Two of these turn a toy's drive shaft into the stride of its legs, one on each end and half a turn apart, so 200,000 are needed a year. Measured outward from the toy's centre plane, the shaft is a steel hexagon, 3.0 across flats, from 5.6 to 9.2. It leaves the gearbox through an 8.2 mm hole in a wall whose outer face is at 7.0. Beyond, a sliding leg piece has its inner face at 9.5, with an upright slot 3.7 wide and 2.3 deep, and it must travel 5 mm each way. Ribs leave a radius of 7.4 round the shaft between wall and slider. The torque reaches 90 mN m when a child holds a leg, and at one end a 7.4 mm coil spring pushes on the inner face with up to 13 N. The spring turns with the shaft, at 69 rpm, until a held leg stops the shaft; a clutch then slips, and its wheel can drag the spring round on that face. The wall is ABS and the slider glass-filled nylon, and both the hole and the slot are greased.

A 5 mm throw gives the travel, so 90 mN m becomes 18 N at the pin in mid-stroke. The pin is 3.5 across, with 0.2 of play in the slot, and ends at 11.4, short of the slot's floor. At its root it sees 18 x 1.25 / (pi x 3.5³ / 32) = 5.3 MPa. Toward each end of the stroke the lever shrinks and the force grows. Acetal yields at about 65 MPa, which would take 220 N on a lever of 90 / 220 = 0.4 mm. The pin is that near the end only in the last 0.02 mm of travel, and a held leg gives more than that.

Acetal slides well on greased plastic and is springy enough for a press fit, so the piece needs neither bush nor screw. The slider's glass fibres can still scour the pin, and the spring's end the inner face, so the wear of both is to be measured in a life run in which the legs are also held. The hexagonal bore is 2.92 across flats, 0.08 under the shaft, and has a lead-in. A hexagon repeats every 60 degrees, so the second crank can go on exactly half a turn away.

The 8 mm hub turns in the gearbox wall as the shaft's bearing and covers the 7.4 spring. The disc is 14.4 across and 2 thick. It clears the wall by 0.2, the slider by 0.3 and the ribs by 0.2. A flat on its rim lets a fixture hold the angle during pressing.

The tool parts behind the disc, and all shapes draw along the shaft.

CAD program (FreeCAD, mm):

```python
"""Crank. The two are held by their flats and pressed on flush with the shaft's ends; the hexagon keeps them half a turn apart."""

import math
import FreeCAD as App
import Part
from FreeCAD import Vector

rib = 1.3
lead_in = 0.4
play = 0.1
crank_throw = 5
crank_r = 7.2
crank_flat = 6.6
crank_pin_d = 3.5
crank_hub_d = 8
shaft_af = 3
press_bite = 0.1
case_half = 7
yoke_x = (9.5, 12.6)
crank_pin_end = 11.4


def post(at, d, z0, z1, draft=0.0):
    """A round post or hole, d across at z0."""
    seat, way, length = Vector(*at, z0), Vector(0, 0, z1 - z0), abs(z1 - z0)
    if draft:
        return Part.makeCone(d / 2, d / 2 - length * math.tan(math.radians(draft)), length, seat, way)
    return Part.makeCylinder(d / 2, length, seat, way)


def funnel(at, d, mouth, way, size=lead_in):
    """The lead-in of a hole that runs from its mouth toward +Z (way 1) or -Z."""
    return post(at, d + 2 * size, mouth, mouth + way * (size + 0.1), 45)


def hexagon(af, z0, z1):
    r = af / math.sqrt(3)
    points = [Vector(r * math.cos(math.radians(60 * k)), r * math.sin(math.radians(60 * k)), z0) for k in range(6)]
    return Part.Face(Part.makePolygon(points + points[:1])).extrude(Vector(0, 0, z1 - z0))


crank_hub_face = case_half - rib - play

face_of = yoke_x[0] - 0.3
crank = post((0, 0), crank_hub_d, crank_hub_face, case_half + 0.2).multiFuse([
    post((0, 0), 2 * crank_r, case_half + 0.2, face_of),
    post((0, crank_throw), crank_pin_d, face_of, crank_pin_end),
]).removeSplitter()
pin_rim = [e for e in crank.Edges if abs(e.BoundBox.ZMin - crank_pin_end) < 0.01 and abs(e.BoundBox.ZMax - crank_pin_end) < 0.01]
crank = crank.makeChamfer(0.3, pin_rim)
crank = crank.cut(Part.makeBox(10, 9 - crank_flat, 12 - case_half, Vector(-5, -9, case_half)))
crank = crank.cut(hexagon(shaft_af - 0.8 * press_bite, 0, face_of))
crank = crank.cut(funnel((0, 0), shaft_af - press_bite, crank_hub_face, 1))

result = crank.removeSplitter()
Part.show(result)
```
